The foot joins the lower universal joint of a hexapod leg to the leg's housing. Datum: the joint's centre, z along the leg; the joint's blocks stand on ±y.

- Below: two bearing blocks, 41 mm wide and 13 mm thick, soles at z = 27, inner faces at y = ±21. Their M5 threads lie at (±15.5, ±28.5) and take M5×16 screws with 8.5 mm of engagement. The blocks must not slide.
- Above: a ring 6 mm thick with its underside at z = 40 and a 48 mm bore. Six M5×16 screws come through it on a 66 mm circle, from 30°. Its O-ring groove spans 87.5 to 91.5 mm.
- A plain rubber cuff, bore 94 mm, is clamped round the foot by a 9 mm clip centred at z = 33.5.
- Air must pass between joint and housing.
- Load: 8 kN peak along z, both ways, and up to 25 kN if the drive stalls. 36 a year.

It is a round part with a few flats and holes, so it is turned from C45 in two chuckings, then milled, drilled and painted. Notches, counterbores, threads, boss and upper face are masked, for a coat of paint would fill the notches' play.

The body is Ø94 for the cuff and 15 mm long, from z = 25 to 40. A boss Ø47.85, 3 mm high, centres the ring with 0.15 mm of play. A groove 2 mm wide and 0.8 mm deep lies under the clip, which presses the plain cuff into it.

Two notches, 2 mm deep and 41.04 mm wide, key the blocks. Each ends at y = ±21, where the block stands against it; Ø7 reliefs free the inner corners. Counterbores 5.5 mm deep sink the block screws' heads and leave the 7.5 mm grip that M5×16 needs. Of class 12.9 and at 10 kN each, the four screws clamp the blocks with 40 kN, more than the 25 kN of a stall.

The six M5 threads go right through. Two open into the notches, where 13 mm remains for 10 mm of screw. A central Ø5 hole passes the air.

The model, in FreeCAD:

```python
"""Foot. Its underside is z = 0 here, 25 above the joint's centre."""

from math import cos, radians, sin

import FreeCAD as App
import Part
from FreeCAD import Vector

CLEAR = {3: 3.4, 4: 4.5, 5: 5.5, 6: 6.6, 8: 9}
COUNTERBORE = {3: 6, 4: 8, 5: 10, 6: 11}
PLAY = 0.04  # added to a notch's width
LEAD_IN = 0.5
BLOCK_IN = 21  # from the joint's centre to a block's inner face
BLOCK_ARCH = 41
BLOCK_THREAD = 5
BLOCK_GRIP = 7.5
BLOCK_SCREW_R = 28.5
LEG_BLOCK_PITCH = 31
NOTCH_DEPTH, NOTCH_RELIEF_D = 2, 7
CUFF_D = 94  # under the rubber cuff
BEAD_AT, BEAD_H, BEAD_GROOVE_W = 6, 0.8, 2  # the groove under the clip: its middle's distance from the upper face, its depth and its width
FOOT_CUFF_L = 15
FOOT_BOSS_D, FOOT_BOSS_L, FOOT_BOSS_PLAY = 48, 3, 0.15  # the flange is screwed on last, so that the boot goes over a joint that is already set
FOOT_L = FOOT_CUFF_L + FOOT_BOSS_L
FOOT_PCD = 66
FOOT_SCREWS = 6
FOOT_THREAD = 5
BREATHER_D = 5


def polar(r, angle):
    return r * cos(radians(angle)), r * sin(radians(angle))


def circle_of(diameter, count, start=0):
    return [polar(diameter / 2, start + 360 * k / count) for k in range(count)]


LEG_BLOCK_SPOTS = [(x * LEG_BLOCK_PITCH / 2, y * BLOCK_SCREW_R) for y in (1, -1) for x in (1, -1)]
FOOT_SPOTS = circle_of(FOOT_PCD, FOOT_SCREWS, 30)


def holes(spots, d, z=-1, depth=FOOT_L + 2):
    """Cutters standing on z; right through the foot unless a depth is given."""
    return [Part.makeCylinder(d / 2, depth, Vector(x, y, z)) for x, y in spots]


def notches(width):
    """The two notches for a pair of blocks."""
    width += PLAY
    length = CUFF_D / 2  # runs out through the rim
    cutters = [
        Part.makeBox(width, length, NOTCH_DEPTH, Vector(-width / 2, y, 0))
        for y in (BLOCK_IN, -BLOCK_IN - length)
    ]
    # Their inner corners are drilled free.
    corners = [(x * width / 2, y * BLOCK_IN) for y in (1, -1) for x in (1, -1)]
    return cutters + holes(corners, NOTCH_RELIEF_D, 0, NOTCH_DEPTH)


def foot_section():
    cuff = CUFF_D / 2
    boss = (FOOT_BOSS_D - FOOT_BOSS_PLAY) / 2
    # the clip presses the boot's cuff into the groove; this cuff is plain, for the mould's core leaves through it
    root = cuff - BEAD_H
    low = FOOT_CUFF_L - BEAD_AT - BEAD_GROOVE_W / 2
    high = low + BEAD_GROOVE_W
    points = [
        (0, 0),
        (cuff - LEAD_IN, 0),
        (cuff, LEAD_IN),
        (cuff, low),
        (root, low),
        (root, high),
        (cuff, high),
        (cuff, FOOT_CUFF_L - LEAD_IN),
        (cuff - LEAD_IN, FOOT_CUFF_L),
        (boss, FOOT_CUFF_L),
        (boss, FOOT_L - LEAD_IN),
        (boss - LEAD_IN, FOOT_L),
        (0, FOOT_L),
        (0, 0),
    ]
    return Part.Face(Part.makePolygon([Vector(r, 0, z) for r, z in points]))


foot = foot_section().revolve(Vector(0, 0, 0), Vector(0, 0, 1), 360)
foot = foot.cut(holes([(0, 0)], BREATHER_D))
foot = foot.cut(notches(BLOCK_ARCH))
foot = foot.cut(holes(LEG_BLOCK_SPOTS, CLEAR[BLOCK_THREAD]))
seat = NOTCH_DEPTH + BLOCK_GRIP
foot = foot.cut(holes(LEG_BLOCK_SPOTS, COUNTERBORE[BLOCK_THREAD], seat, FOOT_CUFF_L - seat))
foot = foot.cut(holes(FOOT_SPOTS, FOOT_THREAD))

result = foot.removeSplitter()
Part.show(result)
```
